Keep a flat hand and curtains off a 62 mm propeller from above. The part stands on the ring round the propeller, and the user must be able to pull it off without tools to change a blade.

Datum: rotor axis and the ring's top face. The ring has a groove between radii 34.95 and 36.05, 0.6 deep. Angles run from the outboard direction. At 0, ±80 and ±149 degrees there are slots 2.1 wide through the groove's floor. At ±40 and ±120 degrees there are paired windows, from 1.5 to 2.8 mm either side of the middle, each with a ledge on its outer side whose underside is 3.9 below the top face. A light, 2.8 wide, sits between each pair, its top 2.5 below the face. The strip that joins the lights runs on under the windows, its top 5.3 below the face. The propeller reaches 0.3 above the face. Air must pass freely. 400,000 a year.

Airflow asks for thin members, so nine round spokes of 1.15 mm join two rings, at radii 6.8 and 23.7 mm. They stand about 10 mm above the band at the hub and slope down outward, which leaves more than 7 mm over the blades. Small webs stiffen the crossings.

Four feet are clips and five are plain pegs. Each clip has two prongs, 0.75 mm thick at the root, that straddle the light, with 0.4 mm barbs under the ledges. Their sloped upper flanks let go at roughly 8 N a clip, a value to test. All four at once would take some 32 N, so the user frees them one by one, gripping each leg close above its foot. A prong bends 0.37 mm over about 3.5 mm: 1.5 x 0.75 x 0.37 / 3.5² = 3.4% strain. That is too much for repeated use in ABS, so the cage is PA6.

The outermost two legs swing from the even 40 degree spacing to the slots at ±149 degrees. The mould parts along the spokes' centre line, so round sections need no slides.

CAD program (build123d, mm):

```python
"""Cage. Z runs up the rotor's axis, +X points outboard, and the ring's top face lies at z = 16.7."""

import math
from build123d import *

WALL = 1.0
RING_R = 37.5
GROOVE_IN, GROOVE_OUT, GROOVE_Z = 34.95, 36.05, 16.1
PLAY = 0.1
SPOKES, SPOKE_D, CAGE_RING_D, CAGE_BEND = 9, 1.15, 1.3, 4.5
CAGE_LINE, CAGE_MIDDLE = ((6.8, 26.8), (34.2, 23.2), (35.35, 17.6)), 23.7
INBOARD_FOOT, FOOT_TOP, CLIP_W, PEG_W = 149, 18.5, 5.5, 1.9
PRONG_T, PRONG_TAPER, BARB, BARB_RAMP, CATCH_Z = 0.75, 0.2, 0.4, 60, 12.8


def cos(a):
    return math.cos(math.radians(a))


def tan(a):
    return math.tan(math.radians(a))


def outline(points, plane=Plane.XY, r=0):
    """A polygon on a plane, its corners rounded by r."""
    face = Face(Wire.make_polygon(points))
    face = face if face.normal_at().Z > 0 else Face(Wire.make_polygon(points[::-1]))
    return plane * (face.fillet_2d(r, face.vertices()) if r else face)


def mirrored(points):
    """A half outline and its mirror image about the second axis."""
    return [*points, *((-u, v) for u, v in points[::-1])]


def turned(points, half_angle=180, about=0):
    """A section (radius, height) revolved about Z, to both sides of a direction."""
    section = points if isinstance(points, Face) else outline(points)
    return Solid.revolve(Rot(0, 0, about - half_angle) * (Plane.XZ * section), 2 * half_angle, Axis.Z)


SPOKE_ANGLES = [(k - SPOKES // 2) * 360 / SPOKES for k in range(SPOKES)]
FOOT_ANGLES = [-INBOARD_FOOT, *SPOKE_ANGLES[1:-1], INBOARD_FOOT]


def foot_sector(inner, outer, low, high, wide, angle):
    return turned([(inner, low), (outer, low), (outer, high), (inner, high)], math.degrees(wide / 2 / GROOVE_OUT), angle)


def cage_line():
    """A spoke's centre line, in its own plane."""
    with BuildLine(Plane.XZ) as line:
        FilletPolyline(*CAGE_LINE, radius=CAGE_BEND)
    return line.wire()


def rib(path, along):
    """The round section of a spoke, square to its path."""
    way = path % along
    return Face(Wire.make_circle(SPOKE_D / 2, Plane(path @ along, x_dir=way.cross(Vector(0, 1, 0.4)), z_dir=way)))


(hub_r, hub_z), (shoulder_r, shoulder_z) = CAGE_LINE[:2]
line, slope = cage_line(), math.degrees(math.atan2(hub_z - shoulder_z, shoulder_r - hub_r))
middle_r, middle_z = CAGE_MIDDLE, hub_z - (CAGE_MIDDLE - hub_r) * tan(slope)
swing = SPOKE_ANGLES[-1] - INBOARD_FOOT
eased = lambda r: (1 - cos(180 * min(max((r - middle_r - 0.5) / (shoulder_r - middle_r - 3), 0), 1))) / 2
with BuildPart() as cage:
    with BuildSketch(Plane.XZ.rotated((0, 0, 180))):
        with Locations((hub_r, hub_z), (middle_r, middle_z)):
            RegularPolygon(CAGE_RING_D / 2, 4, major_radius=False, rotation=45)
        fillet(vertices(), CAGE_RING_D / 2 - 0.15)
    revolve(axis=Axis.Z)
    for k, angle in enumerate(SPOKE_ANGLES):
        if angle == FOOT_ANGLES[k]:
            add(Rot(0, 0, angle) * Solid.sweep(rib(line, 0), line))
        else:  # the outermost two legs swing to the slots at 149 degrees on either side
            path = Edge.make_spline([p.rotate(Axis.Z, -math.copysign(swing, angle) * eased(p.X)) for p in line.positions([n / 16 for n in range(17)])])
            add(Rot(0, 0, angle) * Solid.make_loft([rib(path, n / 24).outer_wire() for n in range(25)]))
        with BuildSketch(Rot(0, 0, angle) * Pos(middle_r, 0, middle_z) * Rot(0, slope, 0)):  # web at the crossing
            RegularPolygon(2.1, 4)
            with Locations(((hub_r - middle_r) / cos(slope), 0)):  # and at the hub
                Polygon((0, -1.7), (2.3, 0), (0, 1.7), align=None)
        extrude(amount=0.35, both=True)
    for k, angle in enumerate(FOOT_ANGLES):
        inner, outer = GROOVE_IN + PLAY / 2, GROOVE_OUT - PLAY / 2
        if k % 2:
            edge, tip = CLIP_W / 2, CATCH_Z - 1.2
            barb = CATCH_Z - BARB / tan(BARB_RAMP)
            prong = [(edge - PRONG_T, GROOVE_Z), (edge - PRONG_T + PRONG_TAPER, tip), (edge - 0.05, tip), (edge + BARB, barb - 0.2), (edge + BARB, barb), (edge, CATCH_Z)]  # each clip lets go at about 8 N
            with BuildPart(mode=Mode.PRIVATE) as clip:
                extrude(outline(mirrored([*prong, (edge, FOOT_TOP - 0.7), (SPOKE_D / 2 + 0.3, FOOT_TOP + 0.3)]), Plane.YZ), RING_R)
                add(foot_sector(inner, outer, tip - 1, FOOT_TOP + 1, 2 * CLIP_W, 0), mode=Mode.INTERSECT)
            add(Rot(0, 0, angle) * clip.part)
        else:
            end = GROOVE_Z - WALL - 0.05
            add(turned([(inner + 0.2, end - 0.3), (outer - 0.2, end - 0.3), (outer, end), (outer, FOOT_TOP), (inner, FOOT_TOP), (inner, end)], math.degrees(PEG_W / 2 / GROOVE_OUT), angle))

result = cage.part
```
